Capillary holders come as a straight 4 mm tube with a hose at the back. Our tool mount has a 4 mm bore, but it points straight at the instrument's nose, so a tube can't pass through. Make an adapter that carries the tube alongside.

Datum: the mount's bore, at the front face of the tool mount. The bore is 11 mm deep, clamps by itself, and accepts a standard 4 mm ground pin. The nose behind is 21 mm to each side of that axis. On its right, seen from behind, the head of a thumb screw stands out to 29 mm. The head is 9.5 mm across, and its middle lies 6 mm below the axis when the tool is level. The tube has to run parallel to the axis, clear the nose by a few millimetres, slide to any reach, and lock by hand with an M3 x 8 thumb screw whose head is 12 mm across. Holder and adapter together may weigh 100 g. Don't mark the tube. The lab wipes it down. One goes with each instrument, 300 a year.

The tube's axis sits 27 mm from the mount's. Its near side is then at 25 mm, 4 mm clear of the nose, and both tube and hose run free on the left, seen from behind. The adapter must point that way: on the right, with the tool level, the tube would overlap the head of the nose's thumb screw by 0.75 mm.

The adapter is a bar of 6061, 42 x 12 x 8 mm, milled and anodised. A 4 x 20 ground pin is pressed 9 mm into a blind hole and leaves 11 mm for the mount. The tube's bore is reamed to 4.02 mm right through the 12 mm, so it slides without rocking.

A 1 mm slit runs from the tube's end of the bar to 12 mm from the pin. It leaves two arms 3.5 mm thick that bend far enough to close 0.02 mm under less than 20 N at the screw. The bore grips the tube round its sides, and no screw tip touches it. The thumb screw stands 6 mm beyond the tube, passes freely through the upper arm and threads into the lower.

CAD program (OpenSCAD, mm):

```openscad
// Holder clamp. The origin lies on the pin's axis, in the face that meets the tool mount

$fn = 96;

CLEAR_3 = 3.4;  // clearance hole
LEAD_IN = 0.3;
// the pin's seat is reamed so much under 4 mm, the tube's bore so much over
PRESS = 0.02;
SLIP = 0.02;
TOOL_CORNER = 1.5;
TOOL_SHANK = 4;
SLIT = 1;
CLAMP_LONG = 12;
CLAMP_HIGH = 8;
CLAMP_ENDS = [-5, 37];
CLAMP_SLIT_FROM = 12;
CAPILLARY_Y = 27;
CLAMP_SCREW_Y = 33;
CLAMP_STUB_SEAT = 10;
eps = 0.01;

// A rectangle between its limits, with rounded corners if r is given.
module span(u0, u1, v0, v1, r = 0) {
    offset(r = r)
        translate([u0 + r, v0 + r])
            square([u1 - u0 - 2 * r, v1 - v0 - 2 * r]);
}

// A hole down from its mouth at the origin, with a 45 degree lead-in.
module drilled(d, depth, lead = 0) {
    translate([0, 0, -depth])
        cylinder(d = d, h = depth + eps);
    if (lead > 0)
        translate([0, 0, -lead])
            cylinder(r1 = d / 2, r2 = d / 2 + lead + eps, h = lead + eps);
}

module clamp() {
    difference() {
        linear_extrude(CLAMP_HIGH, center = true)
            span(0, CLAMP_LONG, CLAMP_ENDS[0], CLAMP_ENDS[1], TOOL_CORNER);

        linear_extrude(SLIT, center = true)
            span(-eps, CLAMP_LONG + eps, CLAMP_SLIT_FROM, CLAMP_ENDS[1] + eps);

        rotate([0, -90, 0])
            drilled(TOOL_SHANK - PRESS, CLAMP_STUB_SEAT, LEAD_IN);

        translate([0, CAPILLARY_Y, 0])
            rotate([0, -90, 0])
                drilled(TOOL_SHANK + SLIP, CLAMP_LONG + eps, LEAD_IN);

        translate([CLAMP_LONG / 2, CLAMP_SCREW_Y, CLAMP_HIGH / 2]) {
            drilled(3, CLAMP_HIGH + eps);
            drilled(CLEAR_3, CLAMP_HIGH / 2);
        }
    }
}

clamp();
```
